We need the plates that close the box-shaped legs of a 2 t reach truck, top and bottom, two legs to a truck: 800 a year, all alike if possible.

Datum is the rear inner corner, x outward, y forward. A vertical leg plate runs along x = 0. A bent outer wall follows the other edges: rear face at y = 0, outer face at x = 105, joined by an outside radius of 89.5 mm. The box ends at y = 1,248.

The load wheel pushes up with 24 kN at y = 1,420, and the leg is held at y = 205. The leg is 152.4 mm high overall.

A position switch stands on top, on two M5 screws 56 mm apart along y, centred at x = 35, y = 615; they reach 8 mm below its foot. On one leg a charging stand is welded over y = 105 to 535. Indoors, wet floors.

The caps are the flanges of the leg, so I size them for bending. The moment at the root is 24 kN x 1.215 m = 29 kN m. With 19 mm plate the two caps lie 133 mm apart between their middles. If they carried everything, each would take 219 kN on 105 x 19 mm, which is 109 MPa. S355 has ample room for that, and the walls help.

The shape is a flat blank, cut from plate and welded along the leg plate and the bent wall. Its one rounded corner has the wall's outside radius, so the edges run flush.

The switch gets two tapped M5 holes right through; 19 mm of plate is more than its screws need, so no nuts are wanted deep inside the box. The plate is symmetrical through its thickness. Turned over, the same piece serves left and right, top and bottom, and the lower ones simply carry two unused holes.

The part in build123d (millimetres):

```python
"""Leg cap."""

import math
from functools import cache
from build123d import *

T10 = 9.53
T19 = 19.05
HALF = 630
LEG_W = 105
LEG_START = 110
LEG_END = 1358
LEG_ROUND = 80
LEG_SWITCH = (665, 725)
CUT = Mode.SUBTRACT
PLANES = {"x": Plane.YZ, "y": Plane.XZ, "z": Plane.XY}
WAYS = {"x": Vector(1, 0, 0), "y": Vector(0, 1, 0), "z": Vector(0, 0, 1)}


def moved(points, by):
    return [(p[0] + by[0], p[1] + by[1], *p[2:]) for p in points]


def row_of(gap, about=(0, 0), across=False):
    return moved([(0, s * gap / 2) if across else (s * gap / 2, 0) for s in (-1, 1)], about)


def outline(points):
    """A closed sketch through (u, v) or (u, v, corner radius)."""
    at, runs = [Vector(p[0], p[1]) for p in points], []
    for k, p in enumerate(points):
        if len(p) < 3 or not p[2]:
            runs.append([at[k]])
            continue
        back, on = (at[k - 1] - at[k]).normalized(), (at[(k + 1) % len(at)] - at[k]).normalized()
        half = math.acos(back.dot(on)) / 2
        runs.append([at[k] + back * (p[2] / math.tan(half)), at[k] + (back + on).normalized() * (p[2] / math.sin(half) - p[2]), at[k] + on * (p[2] / math.tan(half))])
    edges = []
    for run, following in zip(runs, runs[1:] + runs[:1]):
        if len(run) == 3:
            edges.append(Edge.make_three_point_arc(*run))
        if (following[0] - run[-1]).length > 1e-6:
            edges.append(Edge.make_line(run[-1], following[0]))
    return Face(Wire(edges))


def station(axis, level):
    """The sketch plane across an axis: (y, z) for x, (x, z) for y, (x, y) for z."""
    return PLANES[axis].offset(-level if axis == "y" else level)


def plate(axis, shape, start, end, mode=Mode.ADD, frame=Location()):
    """Extrudes a sketch, or the outline through a list of points, along an axis."""
    face = outline(shape) if isinstance(shape, list) else shape
    way = (Location((0, 0, 0), frame.orientation) * Pos(WAYS[axis])).position
    extrude(frame * (station(axis, start) * face), end - start, dir=way, mode=mode)


def rounds(axis, d, centres, start, end, mode=Mode.ADD, frame=Location()):
    with Locations(*[frame * Location(station(axis, (start + end) / 2)) * Pos(u, v) for u, v in centres]):
        Cylinder(d / 2, abs(end - start), mode=mode)


def holes(axis, d, centres, start, end, frame=Location()):
    rounds(axis, d, centres, start, end, CUT, frame)


@cache
def make_leg_cap():
    with BuildPart() as cap:
        plate("z", [(0, 0), (LEG_W, 0, LEG_ROUND + T10), (LEG_W, LEG_END - LEG_START), (0, LEG_END - LEG_START)], -T19 / 2, T19 / 2)
        holes("z", 5, row_of(56, (LEG_SWITCH[0] - HALF, LEG_SWITCH[1] - LEG_START), True), -T19 / 2, T19 / 2)
    return cap.part


result = make_leg_cap()
```
